At each corner of a field robot's frame, an upright piece ties a cross beam to the end wall and gives bolted-on equipment a seat. Take the beam's outer face and lower edge as datum: the beam is 200 mm high with corners rounded at 6 mm, the end wall stands 168 mm out and runs from 52 to 426 mm up, and a roof hoop lands 419 mm up, between 53 and 168 mm out. Equipment bolts on with M10 at 23, 78 and 133 mm out, each at 155 and 195 mm up, and at 123 mm out and 90 up. It loads a pivot 118 mm out and 40 mm below the datum with 1 kN toward the beam and 0.75 kN up. Leg cables cross the plane about 35 mm out, 300 to 320 mm up, and need a gap of 45 mm. The yearly need is 80, powder coated for outdoor work.

Everything that this piece joins lies in one plane, so it is a flat laser-cut plate of S355, 5 mm thick. Being flat, the same piece serves all four corners when turned over.

Its long edge follows the beam's flat face over 186 mm, up to where the beam's upper corner rounds off. About the middle of that weld the push makes 141 Nm, which the upward load only lessens, and 5 · 186² / 6 = 28,800 mm³ takes that at 5 MPa. The load hardly matters to the thickness.

Above the beam the plate narrows to a post 115 mm wide that carries the hoop. This leaves a gap of 53 mm between post and beam face, through which the leg's cables pass. The inner corner of the step has a 15 mm radius.

The seven bolt holes are 11 mm, cut in the same pass as the outline, so they agree with the mating plates. The outer edges are broken by 0.3 mm for hands and paint.

CAD program (CadQuery, mm):

```python
"""Cheek. x runs outward from the robot's middle and y up from the ground; the brief's datum lies at x = 967, y = 610."""

import cadquery as cq

CLEAR = {3: 3.4, 4: 4.5, 5: 5.5, 6: 6.6, 8: 9, 10: 11, 12: 13.5}
EDGE_BREAK = 0.3  # brushed onto cut edges that a hand meets, where the piece is too large to tumble
WHEELBASE = 1850
LEG_Y = WHEELBASE / 2
BEAM = (80, 200, 3)
ARM = (70, 180, 2.5)
BEAM_Y = LEG_Y + (BEAM[0] - ARM[0]) / 2 - BEAM[2]
BEAM_OUT = BEAM_Y + BEAM[0] / 2
PORTAL_Y = 1135
PORTAL_FOOT = 662
POST_Y = 1020
CHEEK_T = 5
CHEEK_BOLTS = [*((x, y) for x in (990, 1045, 1100) for y in (765, 805)), (1090, 700)]

brushed = True

cheek = (
    cq.Workplane("XY")
    .polyline([(BEAM_OUT, 618), (PORTAL_Y, PORTAL_FOOT), (PORTAL_Y, 1031), (POST_Y, 1031), (POST_Y, 842), (BEAM_OUT, 828)])
    .close()
    .extrude(CHEEK_T / 2, both=True)
    .edges("|Z").edges(cq.selectors.NearestToPointSelector((POST_Y, 842, 0))).fillet(15)
    .edges("|Z").edges(cq.selectors.NearestToPointSelector((BEAM_OUT, 828, 0))).fillet(5)
)
if brushed:
    cheek = cheek.faces("<Z or >Z").edges().chamfer(EDGE_BREAK)

result = (
    cheek.faces(">Z").workplane(origin=(0, 0, 0))
    .pushPoints(CHEEK_BOLTS)
    .hole(CLEAR[10])
)
```
